One piece is to carry a robot's electronics, so that they can be wired and lifted in together. The datum is the middle between its two supports, x to the right, y forward.

- Supports: flat, round, milled tops, 134 mm across, at x = ±180. They are aluminium, 10 mm thick, and can be tapped.
- Boards: 180 x 100 at (0, 14) and 100 x 90 at (-152, 14), with 3 mm screws near their corners. The larger also needs two at mid-length.
- Computer: at (152, 12), four 3 mm screws, 40 x 72 apart.
- Scanner: 50 mm square at (0, 98), four M4 threads, 40 apart each way, in its base.
- Wiring: a cable saddle, 10 x 15, stands on the piece at (200, -32). Its M4 screw goes on into the support.
- A motor drive below has upward plugs at y 96, x -68, 54 and 80. Their leads must pass.
- About 0.5 kg rests between the supports.

The load is light and both supports lie at one height, so a flat sheet will do, laser cut with no bends. I take 2 mm galvanised steel. Between the supports 226 mm is free, and over the plate's 114 mm depth 5 N bends it by less than 0.1 mm.

The main part ends at y = 72. Only a tongue 60 mm wide runs on to carry the scanner, so the motor drive's leads come up on either side of it.

Fourteen 4.2 mm holes take clinched standoffs for the boards and the computer. These stay in the sheet, so each unit can be changed from above. The scanner is screwed on from below through clearance holes.

Four M5 screws near the outer ends hold the tray to its supports. They lie beyond the boards, so the whole set comes out without taking any unit off. The cable saddle's M4 screw passes through a 4.5 mm hole into the right support, and has to come out as well.

CAD program (CadQuery, mm):

```python
"""Tray. The origin lies 310 mm behind the brief's datum, so y is 310 more than there; z = 0 is the underside."""

import cadquery as cq

CLEAR = {3: 3.4, 4: 4.5, 5: 5.5, 6: 6.6, 8: 9, 10: 11}  # clearance holes, ISO 273
SIDES = (-1, 1)


def corners(x, y):
    return [(sx * x, sy * y) for sy in SIDES for sx in SIDES]


COMPUTER_AT = (152, 322)
TRAY_T, TRAY_Y, TRAY_X, TRAY_SCREWS = 2, (268, 382), 228, [(side * 218, y) for side in SIDES for y in (296, 324)]
CONTROL_BOARD, CONTROL_BOARD_AT = (180, 100), (0, 324)
POWER_BOARD, POWER_BOARD_AT = (100, 90), (-152, 324)
SCANNER_Y, SCANNER_HOLES = 408, 20
TRAY_TIES = {"tray": (200, 278, 0)}


def tie_screws(*tables):
    return [(x, y) for table in tables for x, y, _ in table.values()]


def board_holes(size):
    return corners(size[0] / 2 - 5, size[1] / 2 - 5) + ([(0, end * (size[1] / 2 - 5)) for end in SIDES] if size[0] > 150 else [])


TRAY_STANDOFFS = [(at[0] + x, at[1] + y) for size, at in ((CONTROL_BOARD, CONTROL_BOARD_AT), (POWER_BOARD, POWER_BOARD_AT)) for x, y in board_holes(size)]
COMPUTER_SCREWS = [(COMPUTER_AT[0] + x, COMPUTER_AT[1] + y) for x, y in corners(20, 36)]
SCANNER_SCREWS = [(x, SCANNER_Y + y) for x, y in corners(SCANNER_HOLES, SCANNER_HOLES)]

half = [(TRAY_X, TRAY_Y[0]), (TRAY_X, TRAY_Y[1] - 40), (TRAY_X - 35, TRAY_Y[1]), (30, TRAY_Y[1]), (30, SCANNER_Y + 28)]
outline = half + [(-x, y) for x, y in half[::-1]]

tray = cq.Workplane("XY").polyline(outline).close().extrude(TRAY_T).edges("|Z").fillet(5)
for places, d in ((TRAY_SCREWS, CLEAR[5]), (TRAY_STANDOFFS + COMPUTER_SCREWS, 4.2), (SCANNER_SCREWS + tie_screws(TRAY_TIES), CLEAR[4])):
    tray = tray.faces(">Z").workplane(origin=(0, 0, 0)).pushPoints(places).hole(d)

result = tray
```
